A drone's arm folds sideways, and this half swings with the motor. From the butt plane and the arm's axis: the fixed half has a fork, open from 7.1 mm below the axis to 5.8 mm above, with a tight 5 mm upright pin 15 mm to one side and lugs of 5 mm radius; 1.55 mm of springs and shim lie on top inside the fork. A 35 mm tube comes in from outboard. A captive locking sleeve, bored 42 mm, has an inner shoulder 16 mm outboard that pulls on this part; behind it, its 38.8 mm neck ends at 21 mm and must slide 44.5 mm further out. Lift is 130 N at 382 mm, the fold opens 110°, and a 14 mm loom runs through. We need 1,800 a year.

The part guides a sliding sleeve, holds a tube and turns on a pin. It is turned from 7075 at both ends, then the knuckle is milled.

The end is 41.8 mm across up to 16 mm, where it steps down to 38.5 mm. The sleeve pulls on that step and can't pass it, so it stays captive. The slim barrel runs on to 76 mm, as the sleeve's neck travels to 65.5 mm. The rivet hole for the tube lies at 69 mm, so the rivet's head ends the slide.

The tube is bonded 59 mm deep in a 35.1 mm bore. The barrel's 1.7 mm wall sees 47 N m at most, or 27 MPa.

The tongue is 11.3 mm high, which leaves 0.05 mm in the fork under the springs and shim. Its hole is 5.05 mm, so it turns on the pin. Round it, 8 mm of radius is cleared for the fork's 5 mm lugs. A 55° slope makes half of the 110° stop.

The model, in build123d:

```python
"""Outer hinge."""

import math
from build123d import *

LEAD_IN = 0.5
TUBE_D = 35
TUBE_BORE = 35.1
PIN_Y = 15
PIN_D = 5
LUG_R = 5
LUG_ROOT = 3.2
LUG_ROOM = 8
FORK = (-7.1, 5.8)
SHIM = (10, 5.1, 0.5)
DISC_H = 1.05
TONGUE = (FORK[0] + 0.05, FORK[1] - DISC_H - SHIM[2])
PIN_RUN = PIN_D + 0.05
FOLD_ANGLE = 110  # the motor housing then lies beside the next arm
NOSE_D = 41.8
CABLE_BORE = 19
BELL_MOUTH = (22, 3)
BARREL_D = 38.5
OUTER_L, OUTER_SEAT, OUTER_RIVET, FLANGE_L = 76, 17, 69, 16
RIVET_HOLE = 3.3


def sin(a):
    return math.sin(math.radians(a))


def cos(a):
    return math.cos(math.radians(a))


def spun(points, axis=Axis.Z):
    """A half section and the axis to revolve it about: (radius, z) about Z, or (x, radius) about X."""
    with BuildSketch(Plane.XZ if axis == Axis.Z else Plane.XY) as half:
        Polygon(*points, align=None)
    return half.sketch, axis


def rod(start, way, d, length):
    """A cylinder from a point along a direction: the tool of a hole."""
    return Solid.make_cylinder(d / 2, length, Plane(start, z_dir=way))


def knuckle_waste(side):
    """What is cut off a hinge half that lies toward side: the butt face, the round lug and the slope that stops the fold."""
    slope = (side * 30 * sin(FOLD_ANGLE / 2), PIN_Y + 30 * cos(FOLD_ANGLE / 2))
    with BuildSketch() as waste:
        Polygon((0, -30), (0, PIN_Y), slope, (-side * 20, slope[1]), (-side * 20, -30), align=None)
        with Locations((0, PIN_Y)):
            Circle(LUG_R, mode=Mode.SUBTRACT)
        fillet([v for v in waste.vertices() if abs(math.hypot(v.X, v.Y - PIN_Y) - LUG_R) < 0.01 and v.X * side > -0.01], LUG_ROOT)
    return waste.sketch


OUTER_OUTSIDE = [(-LUG_R, NOSE_D / 2), (FLANGE_L, NOSE_D / 2), (FLANGE_L, BARREL_D / 2), (OUTER_L - LEAD_IN, BARREL_D / 2), (OUTER_L, BARREL_D / 2 - LEAD_IN)]


def socket_inside(side, length, seat):
    """Tube socket with its shoulder, then the way for the loom: a funnel behind and a bell mouth at the fold."""
    bell, depth = BELL_MOUTH
    return [(side * length, TUBE_BORE / 2 + LEAD_IN), (side * (length - LEAD_IN), TUBE_BORE / 2), (side * seat, TUBE_BORE / 2), (side * seat, TUBE_D / 2 - 3),
            (side * (seat - 4), CABLE_BORE / 2), (side * depth, CABLE_BORE / 2), (0, bell / 2), (-side * LUG_R, bell / 2)]


with BuildPart() as half:
    revolve(*spun(OUTER_OUTSIDE + socket_inside(1, OUTER_L, OUTER_SEAT), Axis.X))
    extrude(knuckle_waste(1), 30, both=True, mode=Mode.SUBTRACT)
    add([rod((0, PIN_Y, z), (0, 0, s), 2 * LUG_ROOM, 30) for z, s in zip(TONGUE, (-1, 1))], mode=Mode.SUBTRACT)
    add([rod((0, PIN_Y, -30), (0, 0, 1), PIN_RUN, 60), rod((OUTER_RIVET, 0, 0), (0, 0, -1), RIVET_HOLE, 30)], mode=Mode.SUBTRACT)

result = half.part
```
